A belt runs in an open-sided aluminium housing on a robot's wrist. This part closes that side and comes off when the belt is changed. From the centre of the rear pulley, the housing's rim follows a half circle of 63 mm radius and straight sides at y = ±63, and turns down into a rounded edge at x = 132. From x = 122 its corner at y = −63 is rounded with a radius of 22 mm. The room inside is 11 mm smaller along the half circle and the sides, and ends at x = 127. A 1 mm rubber gasket lies on the rim, which may be tapped. Weight counts here, because the wrist carries it at the end of the arm. Yearly number: 150.

Nothing loads the cover except the gasket, and it should be light, so it is a plate of 5052 aluminium, 3 mm thick, with one rib inside its front edge. Plate and rib are milled in one piece from 15 mm plate, because a rib welded on could warp the cover by more than the gasket's squeeze, and then painted. It follows the rim and stops at x = 132, where the housing's edge begins to round off, so it lies on flat metal everywhere and no edge stands proud.

Eleven 4.5 mm holes take M4 screws along the middle of the 11 mm rim, 5.5 mm from the edge. Five stand on the half circle, 44 mm apart, and three on each straight side, about 41 mm apart. The front rim is only 5 mm wide, too narrow for a thread. There the cover spans 115 mm between its two front screws, and a plain 3 mm plate cannot keep the rubber gasket pressed there: to squeeze that by 0.15 mm takes about 0.6 MPa, or 3 N per mm of the 5 mm rim, under which a plain strip 57 mm wide bows by 5 × 3 × 115⁴ / (384 × 70000 × 128) = 0.8 mm. So a rib 6 mm wide, 10 mm high and 86 mm long runs along the inside of the front edge, from x = 120 to 126. It raises the strip's second moment of area from 128 to about 2500 mm⁴. Under the same load the ribbed length then adds 0.038 mm of bow and the bare ends 0.018 mm, together about 0.06 mm, so the rubber is still squeezed by about 0.09 mm in the middle. The rib stands 2 mm clear of the front pulley's rim and 1 mm clear of the room's end, and adds 14 g; a plain plate as stiff would be over 7 mm thick and about 250 g heavier. On the 11 mm rim the same squeeze takes 6.6 N per mm. With seven screws, three of them on the half circle, the spans would be 81 mm there and 61 mm on the sides, and a strip of cover 40 mm wide would bow by 5 × 6.6 × 81⁴ / (384 × 70000 × 90) = 0.6 mm and by 0.2 mm. Over 44 mm it bows by 0.05 mm, so the rubber is still squeezed by 0.1 mm. The four further screws add about 6 g. The designers of the gasket and the housing are asked for eleven holes and eleven M4 threads in the same places. The screws are reached from outside with one key.

CAD program (CadQuery, mm):

```python
"""Side cover."""

import math
import cadquery as cq

CLEAR = {3: 3.4, 4: 4.5, 5: 5.5, 6: 6.6, 8: 9, 10: 11}  # ISO 273 medium


def polar(r, angle, centre=(0, 0)):
    return (centre[0] + r * math.cos(math.radians(angle)), centre[1] + r * math.sin(math.radians(angle)))


COVER_T = 3
RIB_X, RIB_W, RIB_L, RIB_H = 123, 6, 86, 10  # keeps the gasket pressed between the front screws; stands between pulley and front wall
SIDE_R = 63
SIDE_TOP = 144
SIDE_CORNER = 22
SIDE_END_R = 12
# Along the wide rim the screws stand no more than 44 apart, so that the gasket stays pressed between them
SIDE_SCREWS = [polar(SIDE_R - 5.5, a) for a in (90, 135, 180, 225, 270)] + [(x, side * (SIDE_R - 5.5)) for x in (41, 81, 122) for side in (1, -1)]

# The straight end cuts through the rounded corner
end = SIDE_TOP - SIDE_END_R
corner_x, corner_y = SIDE_TOP - SIDE_CORNER, SIDE_CORNER - SIDE_R
end_y = corner_y - math.sqrt(SIDE_CORNER**2 - (end - corner_x) ** 2)

cover = (
    cq.Workplane("XY")
    .moveTo(0, SIDE_R)
    .threePointArc((-SIDE_R, 0), (0, -SIDE_R))
    .lineTo(corner_x, -SIDE_R)
    .tangentArcPoint((end, end_y), relative=False)
    .lineTo(end, SIDE_R)
    .close()
    .extrude(COVER_T)
    .faces(">Z")
    .workplane(origin=(0, 0, COVER_T))
    .pushPoints(SIDE_SCREWS)
    .hole(CLEAR[4], COVER_T)
)

rib = cq.Workplane("XY", origin=(RIB_X, 0, -RIB_H)).box(RIB_W, RIB_L, RIB_H, centered=(True, True, False))

result = cover.union(rib)
```
